A servo in the hull of a water-running robot turns this arm, which carries the pivot of a leg's rocker and so shifts the stride. It works in water, at 12 load cycles a second.

Distances run outward, in mm, from the shoulder of the servo's shaft.
- Shaft: 3.2 square, with corners turned to 4.1 across, from 0 to 3.4. The bearing nose around the shaft ends at -0.3.
- An M1.6 screw along the shaft's axis draws arm and shaft together. Its head is 3 across and 0.6 high, and must seat at 4.4. Epoxy fills the socket around the square: it takes up the play, and keeps water from running through the shaft to the servo.
- Rocker pivot: parallel to the shaft, 30 away. A 3 mm pin runs there in two flanged plastic bushes, 4 outside, with bodies 2.3 long and flanges 0.4 thick.
- The rocker's inner face is at 11.1 and needs 0.1 of clearance from the bush.
- Load: 6 N at the pivot, acting 15.6 out; servo torque up to 0.18 N m.
- Two a robot, 20 a year.

At 0.18 N m a bar of 7 × 3 mm sees only about 7 MPa in bending, so metal would be wasted mass. I mill the arm from glass-filled nylon plate, which is stiff and doesn't corrode. Socket and bores are cut in one set-up, which keeps the two axes parallel.

The rocker runs well outboard of the shaft. The bar therefore stays close to the hull, from 2.1 to 5.1, and a boss at its far end reaches out to 10.6. That leaves room for the bush's flange and 0.1 of clearance. The boss is 8.5 long, so the two bushes stand well apart against the tilting load.

A cutter leaves round corners in the square socket. With a radius of 0.5 they don't quite clear the shaft: the edges where its flats meet the turned corners bite in by 0.007. The radius is therefore 0.4, from a 0.8 mm cutter, which clears those edges by 0.015. The socket is 3.24 wide and 3.5 deep, so the shoulder seats before the shaft's end does. A 0.7 deep recess sinks the screw's head.

The model, in CadQuery:

```python
"""Servo arm. z runs outward from the robot's centre plane; the shoulder of the servo's shaft is at z = 34.9."""

import cadquery as cq

FIT = 0.2
PLAY = 0.04
FLOAT = 0.1
LEAD_IN = 0.3
M16_CLEAR = 1.8
WAFER_D = 3
ARM_L = 30
LEG_OUT = 50.5
LINK_T = 3
PIVOT_BUSH_D = 4
PIVOT_FLANGE_T = 0.4
CHEEK_T = 2.9
FORK_GAP = LINK_T + 2 * FLOAT
ROCKER_IN = LEG_OUT - FORK_GAP / 2 - CHEEK_T
ARM_W, ARM_IN, ARM_HUB_IN = 7, 37, 34.9
ARM_BOSS_OUT = ROCKER_IN - FLOAT - PIVOT_FLANGE_T
SQUARE = 3.2
SQUARE_R = 0.4  # clears the edges of the shaft's turned corners
SQUARE_L = 3.5
HORN_SINK = 0.7

hub = cq.Workplane("XY", origin=(0, 0, ARM_HUB_IN)).circle(ARM_W / 2).extrude(ARM_IN - ARM_HUB_IN)
boss = cq.Workplane("XY", origin=(ARM_L, 0, ARM_IN)).circle(ARM_W / 2).extrude(ARM_BOSS_OUT - ARM_IN)
arm = (
    cq.Workplane("XY", origin=(ARM_L / 2, 0, ARM_IN))
    .slot2D(ARM_L + ARM_W, ARM_W)
    .extrude(LINK_T)
    .union(hub)
    .union(boss)
    .copyWorkplane(cq.Workplane("XY", origin=(ARM_L, 0, ARM_BOSS_OUT)))
    .hole(PIVOT_BUSH_D)
    .edges(cq.selectors.RadiusNthSelector(0))
    .chamfer(LEAD_IN)
)

# the socket of the shaft's square, and the horn screw's seat
socket = (
    cq.Workplane("XY", origin=(0, 0, ARM_HUB_IN))
    .rect(SQUARE + PLAY, SQUARE + PLAY)
    .extrude(SQUARE_L)
    .edges("|Z")
    .fillet(SQUARE_R)
)
arm = (
    arm.cut(socket)
    .copyWorkplane(cq.Workplane("XY", origin=(0, 0, ARM_IN + LINK_T)))
    .cboreHole(M16_CLEAR, WAFER_D + FIT, HORN_SINK)
)

result = arm
```
